A chiller's condenser is a stack of fins laced with copper tubes. This part closes its left end, stands it on the base and carries one side of the fan shroud.

- Datum: the part's face towards the fins, the rear face of the air baffle (y = 0, y to the back) and the base's upper face (z = 0).
- Fins: y = 0 to 52, z = 6.1 to 278.1 mm.
- 16 tubes, 7.5 mm when laced and then expanded to 7.94 mm. From z = 22.1 mm they rise in 16 mm steps, alternately at y = 12.1 and 39.9 mm.
- Shroud: inside the part, y = 53 to 79 mm, up to z = 279.6 mm. M4 screws from outside at y = 65, z = 47.1 and 237.1 mm.
- Base: M4 screws from below, 12.2 mm outwards, at y = 33 and 67 mm. A nut on the base begins 21 mm outwards at y = 13 mm.
- No air may pass round the fins.
- Warm, dusty room air.
- 1,500 a year.

One bent sheet can be tube plate, foot and side wall of the air duct. The upright is 76 mm deep. It starts at the baffle, covers the 52 mm of fins and runs on beside the shroud, so air can't slip in past the fins. Its top is level with the shroud's, 279.6 mm above the base.

The 16 tube holes are 7.94 mm. The 7.5 mm tubes pass through with 0.22 mm to spare all round, and then grip the plate when they are expanded. That ties the fin stack to its foot without brackets.

The foot is a 20 mm flange turned outwards, away from the fins, which ends 1 mm short of the nut on the base. It has two 5.4 mm holes for press-in nuts, as the screws come from below. The shroud's screws pass through plain 5 mm holes.

Galvanised sheet of 1.21 mm is laser cut and bent once. The laser places all the holes in one setting, so the tubes line up with the fins, and the zinc makes painting needless.

CAD program (OpenSCAD, mm):

```openscad
// Left end plate. The brief's datum lies at x = -195, y = 31, z = 7.9; outwards is -x.

$fn = 96;

SHEET = 1.21;
PLATE = 1.9;
FOOT_H = 6;
BOTTOM = FOOT_H + PLATE;
M4_HOLE = 5;
NUT_HOLE = 5.4;
TUBE = 7.94;
TUBE_R = 16;
CORE_X = -120;
CORE_W = 150;
CORE_Y = 31;
CORE_Z = 14;
FIN = [52, 272];
PASSES = 16;
FIN_HOLES = [for (k = [0 : PASSES - 1])
    [FIN[0] / 2 + TUBE_R * cos(30) * (k % 2 == 0 ? 1 : -1), FIN[1] - TUBE_R * (k + 1)]];
TUBES = [for (p = FIN_HOLES) [CORE_Y + p[0], CORE_Z + p[1]]];
CASING_TOP = CORE_Z + FIN[1] + 1.5;
SHROUD_Y = 110;
FAN_Z = CORE_Z + FIN[1] / 2;

x = CORE_X - CORE_W / 2;
END_X = x - SHEET;
FLANGE = 20;
BEND_R = 2 * SHEET;

function bend(r, angles) =
    [for (a = angles) [x - BEND_R + r * cos(a), BOTTOM + BEND_R + r * sin(a)]];

// Sheet bent along its lower edge, with the flange turned to the left.
module folded() {
    translate([0, SHROUD_Y - 3, 0])
        rotate([90, 0, 0])
            linear_extrude(SHROUD_Y - 3 - CORE_Y)
                polygon(concat(
                    [[x - FLANGE, BOTTOM]],
                    bend(BEND_R, [-90 : 3.75 : 0]),
                    [[x, CASING_TOP], [x - SHEET, CASING_TOP]],
                    bend(BEND_R - SHEET, [0 : -3.75 : -90]),
                    [[x - FLANGE, BOTTOM + SHEET]]
                ));
}

// Hole through the upright sheet.
module pierce_wall(d, y, z) {
    translate([x - SHEET / 2, y, z])
        rotate([0, 90, 0])
            cylinder(d = d, h = 3 * SHEET, center = true);
}

// Hole through the flange.
module pierce_flange(d, x, y) {
    translate([x, y, BOTTOM + SHEET / 2])
        cylinder(d = d, h = 3 * SHEET, center = true);
}

difference() {
    folded();

    for (p = TUBES)
        pierce_wall(TUBE, p[0], p[1]);

    // press-in nuts for the screws from the base
    for (y = [64, 98])
        pierce_flange(NUT_HOLE, END_X - 11, y);

    // shroud
    for (z = [-95, 95])
        pierce_wall(M4_HOLE, SHROUD_Y - 14, FAN_Z + z);
}
```
